The tail of a driverless vehicle needs a soft bumper. It is the main thing that protects people when the vehicle, 1,175 kg laden, reverses at 0.3 m/s. Coordinates in mm: x from the centre line, y from the drive axle (rear negative), z from the floor.

- A contact strip, 5 thick and 28 high, triggers the stop. It closes in 5 mm; braking begins 60 ms later at 1.87 m/s².
- A leg may feel at most 300 N.
- A sonar above reaches back to y −1,015; its holder's underside is at z 89. A beacon on the console's rear face, at x −126, reaches down to z 87.
- The console is 480 wide, its rear face at y −916, with corners cut by 38 at 45°.
- The floor plate, z 50 to 54, follows the console's shape to y −945. An 8 mm carrier plate, 22 wide, lies on its rear edge.
- The side sills end at y −853; the vehicle is 641 wide.
- The strip's lead leaves the console at x 120, z 67.
- 100 a year, no costly tool.

The stop takes 5 mm to close the strip, 0.3 × 60 ms = 18 mm of response and 0.3² / (2 × 1.87) = 24 mm of braking, 47 mm in all. The rear face therefore stands at y −1,068, 53 mm behind the sonar. The 6 mm to spare are few, so the response has to be measured.

Soft polyurethane foam of 60 kg/m³ under a sprayed-in skin gives way over that distance. Behind the strip it is 70 mm thick at the sides and 112 mm at the tail. The force on a leg is estimated below 250 N and is to be tested.

The bumper is 47 mm high, from z 40 to 87, just under the sonar's holder and level with the beacon's underside, which the soft foam may touch. Its rear corners have a radius of 140 mm, and the exposed top edge is rounded by 5 mm.

The pockets for floor, carrier plate, strip and lead all open downwards. One mould without slides can then form them with cores in its lid. It parts at the underside, and steps up along the face toward the console. The strip lies 5 mm behind the outer face.

The part in CadQuery (millimetres):

```python
"""Bumper. Soft polyurethane foam, 60 kg/m3 and 15 kPa, under a sprayed-in skin. Behind the contact strip it is 70 mm thick at the sides and 112 at the tail.

From 0.3 m/s the laden vehicle stops in 47 mm: 5 to close the strip, 18 in 60 ms of response and 24 of braking; a leg then bears under 250 N."""

import cadquery as cq

WIDTH = 641
TAIL = -1068
HALF = WIDTH / 2
PLATE = 4
FLOOR_Z = 50
FLOOR_TOP = FLOOR_Z + PLATE
FLOOR_END = -945
SILL_END = -853
CONSOLE_X = 240
CONSOLE_Y = -916
CONSOLE_FACET = 38
FACET_Y = CONSOLE_Y + CONSOLE_FACET
BUMPER_LEAD_AT, BUMPER_LEAD_HALF = (120, 67), 8  # the contact strip's lead and half its channel's width
BUMPER_Z, BUMPER_R, BUMPER_EDGE, BUMPER_GAP = (40, 87), 140, 5, 1
BUMPER_PLATE_W, BUMPER_PLATE_T = 22, 8
STRIP_INSET, STRIP_T, STRIP_ZS = 5, 5, (44, 72)  # the contact strip, just behind the foam's skin


def prism(points, top):
    """A prism from the bumper's underside to top, through corners (x, y); a third number rounds that corner."""
    bottom = BUMPER_Z[0]
    body = cq.Workplane("XY", origin=(0, 0, bottom)).polyline([p[:2] for p in points]).close().extrude(top - bottom)
    for x, y, r in [p for p in points if len(p) == 3]:
        body = body.edges(cq.selectors.NearestToPointSelector((x, y, (bottom + top) / 2))).fillet(r)
    return body


def symmetric(points):
    """A whole outline from its right half."""
    return [*points, *[(-p[0], *p[1:]) for p in reversed(points)]]


def on_facet(y, gap=0):
    """A rounded corner in line with the console's right facet."""
    return CONSOLE_X + y - FACET_Y + gap, y - gap, 11


def strip_plan(inset):
    """The bumper's outer outline, moved in by inset."""
    return symmetric([(HALF - inset, SILL_END - 15), (HALF - inset, TAIL + inset, BUMPER_R - inset)])


BUMPER_PLAN = symmetric([on_facet(CONSOLE_Y, BUMPER_GAP), on_facet(FACET_Y, BUMPER_GAP), (CONSOLE_X + BUMPER_GAP, SILL_END), (HALF, SILL_END), (HALF, TAIL, BUMPER_R)])
BUMPER_POCKET = symmetric([(CONSOLE_X + BUMPER_GAP, SILL_END + 30), on_facet(FACET_Y, BUMPER_GAP), on_facet(FLOOR_END, BUMPER_GAP)])
BUMPER_PLATE_PLAN = symmetric([(*on_facet(FLOOR_END + BUMPER_PLATE_W)[:2], 3), on_facet(FLOOR_END)])


def bumper_skin():
    return (
        prism(BUMPER_PLAN, BUMPER_Z[1])
        .edges(">Z")
        .filter(lambda e: abs(e.Center().x) > HALF - 1 or e.Center().y < CONSOLE_Y - 30)
        .fillet(BUMPER_EDGE)
    )


lead_x, lead_z = BUMPER_LEAD_AT
lead_y = TAIL + STRIP_INSET + STRIP_T
strip = prism(strip_plan(STRIP_INSET), STRIP_ZS[1]).cut(prism(strip_plan(STRIP_INSET + STRIP_T), STRIP_ZS[1]))
lead = cq.Workplane("XY", origin=(lead_x - BUMPER_LEAD_HALF, lead_y, BUMPER_Z[0])).box(
    2 * BUMPER_LEAD_HALF, CONSOLE_Y - lead_y, lead_z + BUMPER_LEAD_HALF - BUMPER_Z[0], centered=False
)

result = (
    bumper_skin()
    .cut(prism(BUMPER_POCKET, FLOOR_TOP))  # for the floor's tail
    .cut(prism(BUMPER_PLATE_PLAN, FLOOR_TOP + BUMPER_PLATE_T))  # for the plate
    .cut(strip)
    .cut(lead)  # for the strip's lead
)
```
